A welding robot's cables plug into a steel plate that closes the end of a cast box at its foot. This part seals the plate to the box. Sizes are from the middle of the plate's lower edge, seen from outside.

- Plate: 264 wide, 125 high, corners of 10 mm radius.
- Box opening: x ±119, height 13 to 113, corners of 4 mm radius; its rim is milled flat.
- Six M5 screws at x ±126, heights 16, 62 and 108. Each passes a metal ring, 8 mm outside and 1 mm high, which sets the gap.
- M4 screw tips stand 0.4 mm out of the plate's back at x −61 and −29, heights 10.5 and 113.5.
- Keeps out dust and splashes to IP54, at 0 to 45 °C.
- The plate comes off for service.
- 400 a year.

The joint closes to a fixed 1 mm, so the seal must be soft enough to fill it without bowing the plate. I use closed-cell foam 1.5 mm thick, which is squeezed by a third when the screws pull down on their rings.

The outline follows the plate and the window follows the box opening. That leaves bands 13 mm wide at the sides and the bottom and 12 mm at the top. Six 8 mm holes take the rings; at least 3 mm of foam remains between each hole and the window.

The M4 tips would dent the foam, so each gets 8 mm of room. All four notch the window's edge, with at least 6.5 mm of foam left outside them.

Laser cutting from sheet needs no tool, and a change of socket costs only a new cutting file.

The model, in build123d:

```python
"""Connector plate gasket, seen from outside. The origin lies 6 mm below the middle of the plate's lower edge."""

import math
from collections import namedtuple
from build123d import *

THICK_PLATE = 4.76
GASKET, SQUEEZED = 1.5, 1  # closed-cell foam under the covers, free and screwed down on its spacer rings
SPACER_RING = {3: (3.2, 4.5), 4: (4.3, 7), 5: (5.3, 8), 6: (6.4, 12)}  # bore and outside, by screw
X = Vector(1, 0, 0)
Y = Vector(0, 1, 0)


def tangent_path(circles, inset=0):
    """Lines and arcs anticlockwise round circles (u, v, r); a negative r is a hollow. Gives (start, middle, end, centre, r) of each arc."""
    rings = [(complex(u, v), r - inset) for u, v, r in circles]
    normals = []
    for (a, ra), (b, rb) in zip(rings, rings[1:] + rings[:1]):
        sine = (ra - rb) / abs(b - a)
        normals.append((b - a) / abs(b - a) * complex(sine, -math.sqrt(1 - sine * sine)))
    arcs = []
    for (c, r), arrive, leave in zip(rings, normals[-1:] + normals, normals):
        turn = leave / arrive
        sweep = math.copysign(math.atan2(turn.imag, turn.real) * math.copysign(1, r) % math.tau, r)
        middle = arrive * complex(math.cos(sweep / 2), math.sin(sweep / 2))
        arcs.append(tuple((p.real, p.imag) for p in (c + r * arrive, c + r * middle, c + r * leave, c)) + (r,))
    return arcs


def outline(plane, circles, inset=0):
    arcs, edges = tangent_path(circles, inset), []
    for arc, following in zip(arcs, arcs[1:] + arcs[:1]):
        edges += [Edge.make_three_point_arc(*arc[:3]), Edge.make_line(arc[2], following[0])]
    return plane * Face(Wire(edges))


def corners(u0, u1, v0, v1, r):
    return [(u0 + r, v0 + r, r), (u1 - r, v0 + r, r), (u1 - r, v1 - r, r), (u0 + r, v1 - r, r)]


def disc(plane, r, centre=(0, 0)):
    return plane * Pos(*centre) * Face(Wire.make_circle(r))


def spot(point, out):
    """A place on a face, with z pointing out of it."""
    out = Vector(out).normalized()
    return Location(Plane(point, x_dir=Y.cross(out) if abs(out.Y) < 0.99 else X - out * out.X, z_dir=out))


BOX_REAR = -415
BOX_HALF = 136
BOX_BOTTOM = 3
BOX_TOP = 135
BOX_RIM_WIDTH = 17
PANEL_HALF, PANEL_BOTTOM, PANEL_TOP = 132, 6, 131
SOCKET_Y, SOCKET_Z = 45, 68
Socket = namedtuple("Socket", "y holes cutout")  # heavy-duty housings of two sizes, so that neither takes the other's plug
SIGNAL_SOCKET, POWER_SOCKET = SOCKETS = Socket(-SOCKET_Y, (32, 83), (36, 66)), Socket(SOCKET_Y, (32, 103), (36, 86))  # sizes 10 B and 16 B
PANEL_SCREWS = [spot((BOX_REAR, v * (PANEL_HALF - 6), z), -X) for v in (-1, 1) for z in (22, SOCKET_Z, 114)]
PANEL_X = BOX_REAR - SQUEEZED
PANEL_WINDOW = corners(BOX_RIM_WIDTH - BOX_HALF, BOX_HALF - BOX_RIM_WIDTH, BOX_BOTTOM + BOX_RIM_WIDTH - 1, BOX_TOP - BOX_RIM_WIDTH + 1, 4)
SOCKET_SCREWS = [spot((PANEL_X - THICK_PLATE, s.y + u * s.holes[0] / 2, SOCKET_Z + v * s.holes[1] / 2), -X) for s in SOCKETS for u in (-1, 1) for v in (-1, 1)]


def gasket(outlines, windows, ears, holes, screw, thick=GASKET):
    """A flat gasket: its outlines less its windows, with ears that hold the screws' spacer rings."""
    with BuildPart() as seal:
        with BuildSketch():
            add(outlines)
            add(windows, mode=Mode.SUBTRACT)
            for ear in ears:
                add(ear & Sketch(outlines[:1]))
            with Locations(holes):
                Circle(SPACER_RING[screw][1] / 2, mode=Mode.SUBTRACT)
        extrude(amount=thick)
    return seal.part


rim = outline(Plane.XY, corners(-PANEL_HALF, PANEL_HALF, PANEL_BOTTOM, PANEL_TOP, 10))
tips = [disc(Plane.XY, 4, (-s.position.Y, s.position.Z)) for s in SOCKET_SCREWS]  # room for the tips of the sockets' screws

result = gasket([rim], [outline(Plane.XY, PANEL_WINDOW), *tips], [], [(s.position.Y, s.position.Z) for s in PANEL_SCREWS], 5)
```
